Each of a window robot's two cleaning discs hangs on one of these; 120,000 a year. Along the axis, z is mm above the glass. Ball bearings, 8 x 16 x 5, lie at z 23 to 28 and 46.2 to 51.2; room ends at z 52. Their inner rings are 10.6 outside. The lower one must take a 26 N pull toward the glass. Between them sits a moulded gear. Its hexagon socket is 11.3 across flats at its mouth, z 35.3, and 11.15 at its shoulder, z 44; above that an 8.1 bore runs to the upper bearing. The disc's socket, z 9.5 to 17.4, is 8.0 across with two flats 5.3 apart, and an M3 screw through its floor, from the glass side, holds it on. The torque is 1.7 N m at most, both ways, at 20 rpm. Cleaning water reaches the lower end.

Water at the disc calls for stainless steel, and 303 machines well. I turn the shaft from 7/16 inch hexagon bar, 11.11 mm across flats, so the gear's drive is the bar itself and needs no milling. The hexagon runs from z 29 to 44, where its end stops the gear.

The whole shaft is 41.7 mm long. Both journals are ground to 8.006 mm for a light press in the bearings. A 10 mm step at z 28 bears on the lower inner ring and passes the 26 N on, without touching the bearing's seal.

The disc's end is 7.9 mm across with two milled flats, 5.2 mm apart and 8 mm long. It is also tapped M3, 8 mm deep, so it is the weakest section. Even a tube of 5.2 mm outside and 3 mm inside, which fits between the flats, would see only 69 MPa of shear at 1.7 N m.

CAD program (FreeCAD, mm):

```python
"""Output shaft. Turned from hexagon bar; the disc's end is z = 0."""

import math
import FreeCAD as App
import Part
from FreeCAD import Vector

BEARING_BORE = 8.0
BEARING_W = 5.0
BEARING_Z = (23.0, 46.2)
SHAFT_Z, SHAFT_HEX, SHAFT_STEP_D, SHAFT_HEX_Z = 9.5, 11.112, 10.0, (29.0, 44.0)  # 7/16 inch hexagon bar
SHAFT_FLATS, SHAFT_FLAT_L, SHAFT_TAP_L, SHAFT_DRILL_L = 5.2, 8.0, 8.0, 10.5
SHAFT_TOP = BEARING_Z[1] + BEARING_W
JOURNAL_D, STUB_D, SHAFT_CHAMFER = BEARING_BORE + 0.006, BEARING_BORE - 0.1, 0.4  # journals k5, ground
STUB_L = BEARING_Z[0] - 0.5 - SHAFT_Z


def slope(degrees):
    return math.tan(math.radians(degrees))


def turned(profile):
    """A solid of revolution about z from (radius, z) corners."""
    points = [Vector(r, 0, z) for r, z in profile]
    face = Part.Face(Part.makePolygon(points + points[:1]))
    return face.revolve(Vector(0, 0, 0), Vector(0, 0, 1), 360)


r, step, c = JOURNAL_D / 2, SHAFT_STEP_D / 2, SHAFT_CHAMFER
low, hex0, hex1, top = (z - SHAFT_Z for z in (BEARING_Z[0] + BEARING_W, *SHAFT_HEX_Z, SHAFT_TOP))
part = turned([(0, 0), (STUB_D / 2 - c, 0), (STUB_D / 2, c), (STUB_D / 2, STUB_L - 0.3), (r, STUB_L), (r, low), (step, low), (step, hex1), (r, hex1), (r, top - c), (r - c, top), (0, top)])

corner = SHAFT_HEX / 2 / math.cos(math.radians(30))
corners = [Vector(corner * math.cos(math.radians(60 * i)), corner * math.sin(math.radians(60 * i)), hex0) for i in range(6)]
hexagon = Part.Face(Part.makePolygon(corners + corners[:1])).extrude(Vector(0, 0, hex1 - hex0))
part = part.fuse(hexagon).removeSplitter()

for x in (SHAFT_FLATS / 2, -SHAFT_FLATS / 2 - 4):
    part = part.cut(Part.makeBox(4, 10, SHAFT_FLAT_L, Vector(x, -5, 0)))
part = part.cut(turned([(0, 0), (1.5, 0), (1.5, SHAFT_TAP_L), (1.25, SHAFT_TAP_L), (1.25, SHAFT_DRILL_L), (0, SHAFT_DRILL_L + 1.25 * slope(31))]))  # M3

result = part.removeSplitter()
Part.show(result)
```
